Outer half of a leg prosthesis's battery, flush with the shin; its surface and the case's outline come as files. Origin on the knee axis: x up, y sideways, z forward.

- Window in the frame: x −205.3 to −39.7, y −35.3 to 16.8, wrapping round the −y corner; the lid has a gap of 0.3 mm all round.
- Case: 1.4 mm walls, rim at z 20. Its 2.2 mm tapping screws enter at z 8: (−196.5, −16), (−196.5, 7), (−49, −26.3), (−49, 8.5).
- Circuit board: outer face z 41.6, same screws at (−57, 6), (−115, 6), (−86, −19).
- On y 0: 8 mm button, x −101; five 2 mm light pipes, x −65 to −85.
- Cells end at z 30.4; an 11 mm foam pad at (−148, −5) presses them.
- Foot: hooks at y −10 to 4 behind a lug of the frame, which stands into the window up to x −203.3, y −15.8 to 5.8.
- Top: a 12 mm latch at y −1, z 40 to 43.5, holds 15 N.

The pack swings out about (x −205, z 38). Handled daily; 200 a year.

The lid is a curved skin with posts, ribs and hooks on its inside. At 200 a year no mould pays for that, so it is printed in PA12 and painted.

The skin is 2.3 mm thick and follows the shin. A skirt runs down from it to the case's rim, with a lip inside that centres the two halves. Its upper end is curved about the swing point, so the pack clears the pocket as it turns out. Where skirt and skin nearly meet at the −y corner, I fill the sliver with a solid 4 mm rim.

Long 5.5 mm posts with 1.7 mm holes reach down to the case's screws, and short ones hold the board. Three ribs back the foam pad at z 40, which leaves it 9.6 mm and so squeezes it by 1.4 mm.

At the foot a small toe hooks behind the frame. At the top a notch 20 mm wide takes the latch, with a groove for a fingernail.

The part in CadQuery (millimetres):

```python
"""Battery lid."""

import math
import cadquery as cq

SHELL_FOOT, NOSE_TOP, WALL, SEAM_STOCK = -230, 9, 2.3, 1
SIDE_ROWS = [(-230, 29.5, 115), (-200, 33.5, 110), (-170, 38, 105), (-140, 41.5, 100), (-110, 44, 100), (-80, 45.5, 100), (-40, 46, 100), (12, 45, 100)]  # x, half width, crown radius
FRONT_ROWS = [(-230, 32.6, 170), (-205, 37, 110), (-170, 43.5, 80), (-140, 48.5, 68), (-110, 52, 62), (-80, 53, 60), (-45, 52, 60), (-20, 49, 66), (12, 43, 90)]  # x, reach, crown radius
BULGE_ROWS = [(-165, 31, 9, 32), (-132, 42, 9, 32), (-113, 47.2, 11, 32.5), (-100, 47.5, 14, 34), (-75, 47.5, 20, 38), (-58, 47.5, 24, 39), (-38, 46.4, 24, 35), (-10, 45.5, 24, 33)]  # x, height, rear and front edge
BULGE_Y, BULGE_CROWN = 47.5, 1.35
FLARE_ROWS = [(-105, 31, 40), (-78, 40, 35), (-58, 46, 27), (-42, 50.3, 22), (-26, 52.3, 21), (12, 52.3, 20)]  # x, height, front edge
CORNER_BLEND, CREASE_BLEND, FAR = 9, 1.5, 150
BOARD_T = 1.6
LID_X, LID_Y, LID_KINK, LID_FOOT_Z, LID_GAP = (-205, -40), (-35, 16.5), (-141, 33), 25.5, 0.3
LID_LIP = [(-134, 33), (-118, 38)]  # x, z; the lid takes over the frame's feather edge above the kink
LID_RIM = ((-136, -47), 4)  # x span and width of the solid rim between the lid's skirt and its wall
WELL_EDGE = [(-40, 16.5, 7), (-204.5, 16.5, 5), (-204.5, -26, 5), (-141, -33.5, 40), (-40, -33.5, 7)]
WELL_WALL, CASE_WALL, CASE_FLOOR, CASE_SPLIT = 1.5, 1.4, -7, 20
FOOT_LUG = (-16, 6, 2)
TOE_X, TOE_Y, TOE_Z = (-205.8, -201.5), (-10, 4), 30.5  # hooks under the foot lug
PACK_PIVOT = (-205, 38)
PACK_SWING_R = 165.1
PANEL_EDGE, PANEL_Y = [(-54, -10, 3), (-54, 10, 3), (-116, 8, 4), (-116, -8, 4)], 0
CHARGE_LIGHTS, TEST_BUTTON_X, TEST_BUTTON_D = [-65 - 5 * k for k in range(5)], -101, 8
CELL_SIZE, CELLS, CELL_AT = (130, 34, 3), 12, (-127, -5)
PACK_BOARD_Z = 40
PACK_BOARD_SCREWS = [(-57, 6), (-115, 6), (-86, -19)]
PACK_POSTS, POST_D, POST_FOOT = [(-196.5, -16), (-196.5, 7), (-49, -26.3), (-49, 8.5)], 5.5, 8
CELL_RIBS_X, CELL_RIB_T, CELL_PLAY, CELL_PAD, CELL_PADS = (-165, -135, -80), 1.6, 0.2, (16, 24, 11), [(-148, -5), (-85, -3)]
LATCH_Y = -1
LATCH_Z = (40, 43.5)
LATCH_PLAY = 0.1
LATCH_NOTCH = (20, -48)


def polar(r, angle):
    return r * math.cos(math.radians(angle)), r * math.sin(math.radians(angle))


CELLS_TOP = CASE_FLOOR + CASE_WALL + CELLS * CELL_SIZE[2]


def side_plane(y):
    """Across the knee axis, drawn in (x, z); it extrudes toward -y."""
    return cq.Workplane("XZ", origin=(0, y, 0))


def front_plane(z):
    """Parallel to the seam, drawn in (x, y); it extrudes toward +z."""
    return cq.Workplane("XY", origin=(0, 0, z))


def outline(points, grow=0.0):
    """A polygon; a third value rounds its corner."""
    wire = cq.Wire.makePolygon([p[:2] for p in points], close=True)
    for p in points:
        if len(p) > 2:
            corner = min(wire.Vertices(), key=lambda v: math.dist(v.toTuple()[:2], p[:2]))
            wire = wire.fillet2D(p[2], [corner])
    if grow:
        wire = wire.offset2D(grow)[0]
    return cq.Sketch().face(wire)


def patch(first, second, radius=0.0):
    """A rectangle between two spans."""
    return outline([(first[a], second[b], radius)[:3 if radius else 2] for a, b in ((0, 0), (1, 0), (1, 1), (0, 1))])


def along(rows, x):
    """The sizes at x, on curves that pass through the rows and never overshoot them."""
    x = min(max(x, rows[0][0]), rows[-1][0])
    k = max(i for i in range(len(rows) - 1) if rows[i][0] <= x)
    h = rows[k + 1][0] - rows[k][0]
    t, sizes = (x - rows[k][0]) / h, []
    for c in range(1, len(rows[0])):
        rates = [(b[c] - a[c]) / (b[0] - a[0]) for a, b in zip(rows, rows[1:])]
        slopes = [rates[0], *(2 * p * q / (p + q) if p * q > 0 else 0 for p, q in zip(rates, rates[1:])), rates[-1]]
        sizes.append((1 - t) ** 2 * ((1 + 2 * t) * rows[k][c] + t * h * slopes[k]) + t * t * ((3 - 2 * t) * rows[k + 1][c] + (t - 1) * h * slopes[k + 1]))
    return sizes


def sunk(rows, x, wall):
    """The sizes at x, with the first one taken in by a wall measured square to the surface."""
    first, *others = along(rows, x)
    slope = along(rows, x + 0.5)[0] - along(rows, x - 0.5)[0]
    return first - wall * math.hypot(1, slope), *others


def nearer(a, b, blend):
    """The nearer of two surfaces, with a rounded edge where they meet."""
    return min(a, b) - max(blend - abs(a - b), 0) ** 2 / (4 * blend)


def crowned(reach, radius, ahead, across):
    """How far a ray runs to a crowned face."""
    return 2 * reach / max(ahead + math.sqrt(ahead ** 2 + 2 * reach * across ** 2 / radius), 2 * reach / FAR)


def flank(y, z, angle, wall, ray_y, ray_z):
    """How far a ray runs to a flat flank through (y, z) whose normal leans by angle from y."""
    c, s = polar(1, angle)
    return (y * c + z * s - wall) / max(ray_y * c + ray_z * s, 0.2)


def shell_section(x, wall, past):
    """Outline of the front half across the leg: the calf, blended with bulge and flare."""
    width, ends = sunk(SIDE_ROWS, x, wall), sunk(FRONT_ROWS, x, wall)
    (bulge, _, bulge_front), (flare, flare_front) = sunk(BULGE_ROWS, x, wall), sunk(FLARE_ROWS, x, wall)
    half_width, depth = along(SIDE_ROWS, x)[0], along(FRONT_ROWS, x)[0]
    count, points = 57, []
    for k in range(count):
        turn = math.pi * k / (count - 1)
        ray = cq.Vector(0, half_width * math.cos(turn), depth * math.sin(turn)).normalized()
        y, z = abs(ray.y), abs(ray.z)
        reach = nearer(crowned(*width, y, z), crowned(*ends, z, y), CORNER_BLEND)
        if ray.y > 0:
            swell = nearer(crowned(bulge, 500, y, z), flank(BULGE_Y, bulge_front, 62, wall, y, z), 7)
        else:
            swell = nearer(crowned(flare, 400, y, z), flank(flare + wall, flare_front, 40, wall, y, z), 4)
        swell = nearer(swell, crowned(ends[0], ends[1] * (BULGE_CROWN if ray.y > 0 else 1), z, y) - CREASE_BLEND, 4) - max((BULGE_ROWS if ray.y > 0 else FLARE_ROWS)[0][0] - x, 0)
        reach = -nearer(-reach, -swell, CREASE_BLEND)
        points.append(cq.Vector(x, reach * ray.y, reach * z if 0 < k < count - 1 else 0))
    beyond = cq.Vector(0, 0, -past)
    corners = [points[-1], points[-1] + beyond, points[0] + beyond, points[0]]
    return cq.Wire.assembleEdges([
        cq.Edge.makeSpline(points, parameters=list(range(count))),
        *(cq.Edge.makeLine(a, b) for a, b in zip(corners, corners[1:])),
    ])


def skin(wall=0.0, start=SHELL_FOOT, end=NOSE_TOP + 3):
    """The front half of the shin as a solid that runs past the seam; with a wall, the room inside it."""
    rows = round((end - start) / 3.5)
    return cq.Solid.makeLoft([shell_section(start + (end - start) * k / rows, wall, SEAM_STOCK + bool(wall)) for k in range(rows + 1)])


def lid_window():
    """The battery lid's outline: seen from the front, and from the -y side, where it wraps round the corner."""
    front = outline([(LID_X[1], LID_Y[1], 7), (LID_X[0], LID_Y[1], 6), (LID_X[0] - 0.01, LID_Y[0]), (LID_X[1], LID_Y[0], 7)])
    side = outline([(-30, LID_KINK[1]), LID_KINK, (LID_X[0] + 1, LID_FOOT_Z, 4), (LID_X[0] - 1.5, LID_FOOT_Z + 10), (LID_X[0] - 1.5, 65), (-30, 65)])
    lip = outline([(LID_KINK[0] - 8, LID_KINK[1] - 0.5), LID_KINK, *LID_LIP, (LID_LIP[1][0], 45), (LID_KINK[0] - 8, 45)])
    lug = outline([(LID_X[0] - 5, FOOT_LUG[0] - 3), (LID_X[0] + FOOT_LUG[2], FOOT_LUG[0], 1.5), (LID_X[0] + FOOT_LUG[2], FOOT_LUG[1], 1.5), (LID_X[0] - 5, FOOT_LUG[1] + 3)])
    return (
        front_plane(0).placeSketch(front).extrude(70)
        .intersect(side_plane(30).placeSketch(side).extrude(80), clean=True)
        .union(side_plane(LID_Y[0] + 1).placeSketch(lip).extrude(10))
        .cut(front_plane(0).placeSketch(lug).extrude(70))
    )


CASE_INSET = WELL_WALL + LID_GAP


def pack_solid(inset, bottom, top):
    """The pocket's plan, taken in by a wall, with the curved end that lets the pack swing out."""
    swing = side_plane(30).center(*PACK_PIVOT).circle(PACK_SWING_R - inset).extrude(80)
    return front_plane(bottom).placeSketch(outline(WELL_EDGE, -inset)).extrude(top - bottom).intersect(swing, clean=True)


LIGHT_PIPE_D = 2

notch = (LATCH_Y - LATCH_NOTCH[0] / 2, LATCH_Y + LATCH_NOTCH[0] / 2)
inner = CASE_INSET + CASE_WALL
walls = (
    pack_solid(CASE_INSET, CASE_SPLIT, 60)
    .cut(pack_solid(inner, CASE_SPLIT + 2, 61))
    .union(pack_solid(inner + 0.15, CASE_SPLIT - 2, CASE_SPLIT))  # lip that locates it in the case
    .cut(pack_solid(inner + 1.15, CASE_SPLIT - 3, CASE_SPLIT + 3))
    .union(
        front_plane(LATCH_Z[0] - 2.3)
        .placeSketch(patch((LATCH_NOTCH[1] - 3, LID_X[1] - CASE_INSET - 0.5), (notch[0] - 1.4, notch[1] + 1.4)))
        .extrude(20)
    )
    .union(front_plane(LID_KINK[1]).placeSketch(patch(LID_RIM[0], (LID_Y[0], LID_Y[0] + LID_RIM[1]))).extrude(20))
    .union(front_plane(PACK_BOARD_Z + BOARD_T).pushPoints(PACK_BOARD_SCREWS).circle(POST_D / 2).extrude(20))
    .union(front_plane(POST_FOOT).pushPoints(PACK_POSTS).circle(POST_D / 2).extrude(50))
    # seat of the foam pad that presses the cells
    .union(
        front_plane(PACK_BOARD_Z)
        .center(*CELL_PADS[0])
        .rarray(CELL_PAD[0] / 3, 1, 3, 1)
        .rect(CELL_RIB_T, CELL_PAD[1])
        .extrude(20)
    )
)
for x in CELL_RIBS_X:
    rib = patch((x - CELL_RIB_T / 2, x + CELL_RIB_T / 2), (CELL_AT[1] + CELL_SIZE[1] / 2 + CELL_PLAY, LID_Y[1] - CASE_INSET - 0.5))
    walls = walls.union(front_plane(CASE_SPLIT + 1).placeSketch(rib).extrude(CELLS_TOP - CASE_SPLIT - 1))
walls = walls.union(front_plane(PACK_BOARD_Z + 7).center(TEST_BUTTON_X, PANEL_Y).circle((TEST_BUTTON_D + 3) / 2).extrude(20))

panel = front_plane(45).placeSketch(outline(PANEL_EDGE)).extrude(15).cut(skin(0.4, -120, -50))
toe = (
    front_plane(TOE_Z).placeSketch(patch(TOE_X, TOE_Y, 1)).extrude(10)
    .intersect(skin(WALL + LID_GAP, TOE_X[0] - 5, TOE_X[1] + 5), clean=True)
)

lid = (
    lid_window()
    .cut(skin(WALL, SHELL_FOOT + WALL, NOSE_TOP + 5))
    .union(walls)
    .intersect(skin(), clean=True)
    .cut(panel)
    .union(toe)
    .cut(front_plane(LATCH_Z[0] - LATCH_PLAY).placeSketch(patch((LATCH_NOTCH[1], -35), notch, 1.5)).extrude(20))
    .cut(
        front_plane(LATCH_Z[1])
        .placeSketch(patch((LATCH_NOTCH[1] - 1.5, LATCH_NOTCH[1] + 1), (notch[0] + 2, notch[1] - 4)))
        .extrude(5)
    )  # grip for a fingernail
    .cut(front_plane(PACK_BOARD_Z).pushPoints(PACK_BOARD_SCREWS).circle(1.7 / 2).extrude(7.4))
    .cut(front_plane(POST_FOOT).pushPoints(PACK_POSTS).circle(1.7 / 2).extrude(7.4))
    .cut(front_plane(45).pushPoints([(x, PANEL_Y) for x in CHARGE_LIGHTS]).circle((LIGHT_PIPE_D + 0.1) / 2).extrude(15))
    .cut(front_plane(45).center(TEST_BUTTON_X, PANEL_Y).circle((TEST_BUTTON_D + 0.4) / 2).extrude(15))
)

result = lid
```
